A talking robot head shows its upper front teeth when its lips part. Design that row; two are needed a year.

Datum: the flat front face of the head's frame, on the middle line, at the height of two screw holes.
- The holes lie 5 mm to each side and take 2 mm thread-forming screws, 6.5 mm long, driven from the front.
- The frame's face is 19 mm wide and runs from 4 mm above the datum to 9 mm below.
- The mouth opening is 40 mm wide.
- The lower teeth rise to 16.4 mm below the datum when the jaw shuts.
- The upper lip's drive allows 15.5 mm forward of the face.
- At each side the lip corner's drive sweeps along an upright plane, 24.5 mm from the middle at the frame's face and closing in 30° toward the front.
- Indoors; a visitor's finger may push a tooth back with 10 N.

The row must look like teeth, stay clear of moving lips and survive a finger. I print it in one piece in white PA12 powder, since eight rounded crowns on an arch need no tool that way.

The crowns stand along a half ellipse, 20 mm to each side and 12.8 mm forward, under a 4 mm plate of the same form. The plate reaches 14.5 mm forward and stays inside the two slanting planes. The middle teeth are 8 mm wide and the outer ones 5.5 mm. Their edges end 15.4 mm below the screws, which leaves 1 mm to the lower row.

A middle tooth is 3 mm thick and stands 6.4 mm out of the plate. At 10 N its root sees 10 × 6.4 / (7.8 × 3² / 6) = 5.5 MPa, or about 6 MPa with its edges rounded, which is low for this nylon. Two tabs, 2 mm thick, rise to the screws and leave them 4.5 mm of grip. The plate's back edge rests against the frame, 9 mm below the screws, so the tabs see only 10 × 6.4 / 9 = 7 N.

The part in CadQuery (millimetres):

```python
"""Upper teeth. The brief's datum lies at (0, -76, 315); -y is forward and +z is up."""

import cadquery as cq

CLEAR = {2: 2.4, 2.9: 3.4, 3: 3.4, 5: 5.5}
TEETH_TAB = (5, -76, 315)


def tooth_row(half, front, back, edge, root, widths):
    """Teeth side by side along a quarter of an ellipse, from the middle outward, and their mirror images."""
    arch = cq.Edge.makeEllipse(
        half, back - front, pnt=cq.Vector(0, back, edge), angle1=270, angle2=360
    )
    teeth, run = [], 0
    for k, wide in enumerate(widths):
        at = (run + wide / 2) / arch.Length()
        thick = 1.5 + 0.25 * k
        crown = (
            cq.Workplane(cq.Plane(arch.positionAt(at), arch.tangentAt(at), (0, 0, 1)))
            .box(wide - 0.2, 2 * thick, root - edge, centered=(True, True, False))
            .edges()
            .fillet(1.2)
        )
        teeth += [crown, crown.mirror("YZ")]
        run += wide
    return teeth


x, y, z = TEETH_TAB
teeth = (
    cq.Workplane("XY", origin=(0, y, 306))
    .ellipse(22.5, 14.5)
    .extrude(4)
    .cut(cq.Workplane("XY", origin=(0, y, 306)).box(60, 30, 4, centered=(True, False, False)))
)
for tooth in tooth_row(20, -88.8, y, 299.6, 308, (8, 6.5, 6, 5.5)):
    teeth = teeth.union(tooth)

tab_height = z + 3.5 - 308
tabs = (
    cq.Workplane("XZ", origin=(0, y, 308))
    .pushPoints([(-x, tab_height / 2), (x, tab_height / 2)])
    .rect(7, tab_height)
    .extrude(2)
)
holes = (
    cq.Workplane("XZ", origin=(0, y, z))
    .pushPoints([(-x, 0), (x, 0)])
    .circle(CLEAR[2] / 2)
    .extrude(2)
)

result = teeth.union(tabs).cut(holes)
```
